A kitchen machine's touchscreen is put into its fascia from the front and has to be held from behind. Design the piece that holds one side of it. Measures are from the screen's middle and the fascia's front face.

1. The fascia is 1.2 mm thick, with an opening of 192 x 138.
2. The screen's bezel, 206 x 156, lies on the front over a gasket. Its body, 190 x 136, reaches 30 mm behind the front face.
3. The body's flat back has M4 threads, 8 mm deep, at x ±85, y ±40.
4. A plug leaves the back between x -51 and -29.
5. Nothing may show in front, and the fascia gets no further holes.
6. Cooks press the screen with wet hands all day; the gasket must stay seated along the whole side.
7. Order quantity: 400 a year, two a screen.

The screen offers threads in its back, and the fascia only a rear face, so an angle bridges the two. I take 1.5 mm stainless 304, laser cut and bent once.

The short leg, 24 mm, stands 0.8 mm off the screen's back and is held by two M4 screws through 4.5 mm holes, 80 mm apart. The other leg reaches 31.1 mm forward, and its edge bears on the back of the fascia. It stands 99.5 to 101 mm from the screen's middle: outside the opening, which ends at 96, and behind the bezel, which ends at 103. The fascia thus lies between bezel and clamp and isn't bent.

That gap of 0.8 mm keeps the gasket seated. A leg of 30.3 mm would measure 28.8 mm inside the angle, exactly the distance from the screen's back to the fascia's: the screws would go tight on the back with no pull left for the gasket, and a leg bent 0.3 mm short would leave the bezel loose by as much. With 0.3 mm lost on the bend and 0.2 mm on the screen's depth, the longer leg still leaves the screws 0.3 mm by which to draw the bezel down; they are turned until the gasket is evenly squeezed, not until the short leg lies flat. As they pull, the short leg's free edge comes to rest on the screen's back. The clamp tilts by 2° at first, which moves its front edge out by about 1 mm, still behind the bezel.

The clamp is 100 mm long, so it supports most of the bezel's side and not just two spots. Turned round, the same piece serves the other side, and both stay clear of the plug.

CAD program (OpenSCAD, mm):

```openscad
// Screen clamp. Its short leg is screwed to the screen's back; the edge of the other draws the bezel onto the fascia.

$fn = 96;

WALL = 1.5;
SKIN = 1.2;
M4_CLEAR = 4.5;
SCREEN_BODY = [190, 136, 30];
SCREEN_SCREWS = [for (v = [-40, 40]) [85, v]];
SCREEN_DRAW = 0.8;  // gap between short leg and screen, by which the screws draw the bezel down; drawn before they are tightened
LENGTH = 100;
eps = 0.01;

screw_x = SCREEN_SCREWS[0][0];
back = -SCREEN_BODY[2] - SCREEN_DRAW - WALL;

function arc(centre, r, from, to, steps = $fn / 4) =
    [for (i = [0:steps])
        let (a = from + (to - from) * i / steps)
        centre + r * [cos(a), sin(a)]];

// Section of a bent sheet. Its outer face runs from start through corner to end; the inner bend radius is t.
module strip(start, corner, end, t) {
    centre = corner + [-2 * t, 2 * t];
    polygon(concat(
        [start],
        arc(centre, 2 * t, -90, 0),
        [end, end - [t, 0]],
        arc(centre, t, 0, -90),
        [start + [0, t]]
    ));
}

// Punches through a sheet whose lower face lies at z.
module holes(z, spots, d) {
    for (spot = spots)
        translate([spot[0], spot[1], z - eps])
            cylinder(d = d, h = WALL + 2 * eps);
}

difference() {
    rotate([90, 0, 0])
        linear_extrude(LENGTH, center = true)
            strip([screw_x - 8, back], [screw_x + 16, back], [screw_x + 16, -SKIN], WALL);
    holes(back, SCREEN_SCREWS, M4_CLEAR);
}
```
